Job: hold a locking solenoid and a proximity switch under a parked pallet, so that the pallet can't roll away and the controller knows it is there.

Datum: midway between two M6 threads, 30 mm apart across the rolling direction, on a flat seat. The seat is 80 mm deep in the station but only 30 mm on the shuttle car, and one part serves both.

- The pallet's underside is 70 mm above the seat. Its bolt hole is 62 mm forward, its front edge 97 mm forward.
- Solenoid: nose 16 mm in diameter and 55 long, with a 10 mm bolt inside; its body, 30 mm in diameter, hangs 50 mm below the nose.
- Switch: M8 x 1, to stand under the pallet's front edge.
- A cross tie passes 44 mm above the seat, from 102 mm forward on.

The drive can push the pallet against the bolt with 230 N. 300 a year.

Everything hangs forward of the seat, so a plain bar that overhangs it is enough. It is 50 mm wide, 40 mm high and 135 mm long, from 20 mm behind the datum to 115 mm in front. At 40 mm it passes 4 mm under the cross tie.

A 16 mm bore at 62 mm takes the solenoid's nose from below, and an M6 set screw from the side clamps it. The M8 x 1 thread for the switch is at 93 mm, so its face reaches just to the pallet's edge. It sits 14 mm to one side.

On the car's narrow seat, 230 N at 73 mm height tips the block about an edge 15 mm from the screws: 1.1 kN, shared by two M6.

The bar is 6061-T6, sawn, drilled and tapped in a jig. No face needs milling.

CAD program (build123d, mm):

```python
"""Catch block. Holds the bolt that keeps a parked pallet, and the switch that sees it."""

from build123d import *

UP, DOWN, RIGHT, LEFT, BACK, FRONT = (Vector(v) for v in ((0, 0, 1), (0, 0, -1), (1, 0, 0), (-1, 0, 0), (0, 1, 0), (0, -1, 0)))
CUT = Mode.SUBTRACT


def seat(point, out, x=None):
    """A frame on a face: z points out of the work, the way a screw's head or a pad's back does."""
    return Plane(point, x_dir=x, z_dir=out).location


def seats(out, points, x=None):
    return [seat(p, out, x) for p in points]


CLEAR = {3: 3.4, 4: 4.5, 5: 5.5, 6: 6.6, 8: 9, 10: 11, 12: 13.5}  # ISO 273, medium
SWITCH_OUT = 9
PALLET_Z = 645
PROFILE = 80
STAND_Z = (65, 415)
PURLIN_TOP = STAND_Z[1] + 2 * PROFILE
CATCH_W = 50
CATCH_Y = (-115, 20)
CATCH_H = 40
BOLT_NOSE = 16
CATCH_SCREWS, BOLT_AT = seats(UP, [(x, 0, CATCH_H) for x in (-15, 15)]), Pos(0, -62, 0)
CATCH_SWITCH = Pos(-14, -93, PALLET_Z - PURLIN_TOP - SWITCH_OUT - 3)  # under the pallet's front edge
BOLT_SET_SCREW = BOLT_AT * seat((BOLT_NOSE / 2 + 9.98, 0, CATCH_H / 2), RIGHT)


def block(xs, ys, zs, mode=Mode.ADD):
    with Locations((sum(xs) / 2, sum(ys) / 2, sum(zs) / 2)):
        Box(*(abs(b - a) for a, b in (xs, ys, zs)), mode=mode)


def about(width, middle=0):
    return middle - width / 2, middle + width / 2


def disc(d, z0, z1, mode=Mode.ADD):
    with Locations((0, 0, (z0 + z1) / 2)):
        Cylinder(d / 2, abs(z1 - z0), mode=mode)


def bore(places, d, z0, z1, mode=CUT):
    with Locations(*places):
        disc(d, z0, z1, mode)


def clear(places, m, depth):
    bore(places, CLEAR[m], 1, -depth)


with BuildPart() as holder:
    block(about(CATCH_W), CATCH_Y, (0, CATCH_H))
    clear(CATCH_SCREWS, 6, CATCH_H)
    bore([BOLT_AT], BOLT_NOSE, 0, CATCH_H)
    bore([BOLT_SET_SCREW], 6, 10, -12)
    bore([CATCH_SWITCH], 8, 0, -CATCH_SWITCH.position.Z)

result = holder.part
```
